The piston joins a ball nut to a push rod and guides both in an actuator's bore. Datum: the face that meets the nut's flange; angles are from horizontal.

- Nut: spigot 40 mm across, 50 mm long. Its 62 mm flange, cut to 48 mm across flats at top and bottom to pass the key, has six M6 screws on a 51 mm circle at ±45°, 0°, 135°, 180° and 225°. Its grease hole is on top, 8 mm from the datum.
- Rod: M36 × 1.5 tail, 19 mm long, behind a 45 mm shoulder. It must not work loose.
- Bore: 66 mm, ground aluminium, greased from a nipple above.
- Key: 12 mm wide in the bottom of the bore, its top 26 mm below the axis. It takes the screw's 9 N m, friction included.
- Load 5000 N pushing, at up to 341 mm/s.

Annual need: 300.

The piston slides on ground aluminium and on a steel key, so I make it of phosphor bronze, turned from cored bar. At 65.95 mm it has 0.05 mm of play in the bore.

The nut's 50 mm and the rod's 19 mm set the length: 70 mm, with the nut's bore 51 mm deep. Thrust passes from the nut's flange into the rear face and from the front face into the rod's shoulder. Allowing for a chamfer, this ring has about 500 mm², so it sees 10 MPa. The six M6 screws pass on the torque, and thrust only when pulling.

A slot 12.08 mm wide runs the whole length. Its top is 24 mm from the axis, which clears the key by 2 mm and leaves 4 mm of wall to the nut. A 5 mm hole on top leads grease into the nut. An M6 set screw, 10 mm from the front face, locks the rod's thread.

The model, in OpenSCAD:

```openscad
// Piston.

$fn = 96;
eps = 0.01;

function polar(r, angles) = [for (a = angles) [r * cos(a), r * sin(a)]];

LEAD_IN = 0.5;
OPENING = 91;
HOUSING_BORE = 66;
NUT_NIPPLE_X = -208;
KEY_W = 12;
KEY_H = 9;
KEY_SEAT = -35;
ROD_M = 36;
ROD_TAIL = 19;
PISTON_PLAY = 0.05;
PISTON_X = -125;
PISTON_L = 70;
NUT_D = 40;
NUT_SCREWS = polar(25.5, [-45, 0, 45, 135, 180, 225]);

PISTON_BORE = PISTON_L - ROD_TAIL;
PISTON_R = (HOUSING_BORE - PISTON_PLAY) / 2;
PISTON_CHAMFER = 1;
NUT_R = NUT_D / 2 + 0.02;
NUT_GREASE = NUT_NIPPLE_X - PISTON_X + OPENING;  // the grease way to the nut
ROD_LOCK = PISTON_L - 10;  // the set screw on the rod's thread
PISTON_SLOT = KEY_W + 0.08;
PISTON_SLOT_TOP = KEY_SEAT + KEY_H + 2;

// A blind tapped hole going up from z = 0, with its pilot drilled on past the thread.
module tapped_blind(d, depth, pitch) {
    core = (d - pitch) / 2;
    end = depth + 3 * pitch;
    rotate_extrude()
        polygon([
            [0, -eps], [d / 2, -eps], [d / 2, depth],
            [core, depth], [core, end], [0, end + 0.3 * 2 * core]
        ]);
}

// A hole from the +y side of the housing bore towards the axis.
module side_hole(z, d, depth) {
    translate([0, HOUSING_BORE / 2, z])
        rotate([90, 0, 0])
            cylinder(d = d, h = depth);
}

// The turned piston, bored for the nut and the rod.
module turned() {
    rotate_extrude($fn = 192)
        polygon([
            // outside
            [PISTON_R - PISTON_CHAMFER, 0],
            [PISTON_R, PISTON_CHAMFER],
            [PISTON_R, PISTON_L - PISTON_CHAMFER],
            [PISTON_R - PISTON_CHAMFER, PISTON_L],
            // inside
            [ROD_M / 2, PISTON_L],
            [ROD_M / 2, PISTON_BORE],
            [NUT_R, PISTON_BORE],
            [NUT_R, LEAD_IN],
            [NUT_R + LEAD_IN, 0]
        ]);
}

difference() {
    turned();

    // key slot
    translate([-PISTON_SLOT / 2, -HOUSING_BORE, -eps])
        cube([PISTON_SLOT, HOUSING_BORE + PISTON_SLOT_TOP, PISTON_L + 2 * eps]);

    // M6 nut screws
    for (p = NUT_SCREWS)
        translate(p)
            tapped_blind(6, 12, 1);

    side_hole(NUT_GREASE, 5, (HOUSING_BORE - NUT_D) / 2 + 0.5);
    side_hole(ROD_LOCK, 6, (HOUSING_BORE - ROD_M) / 2 + 0.5);
}
```
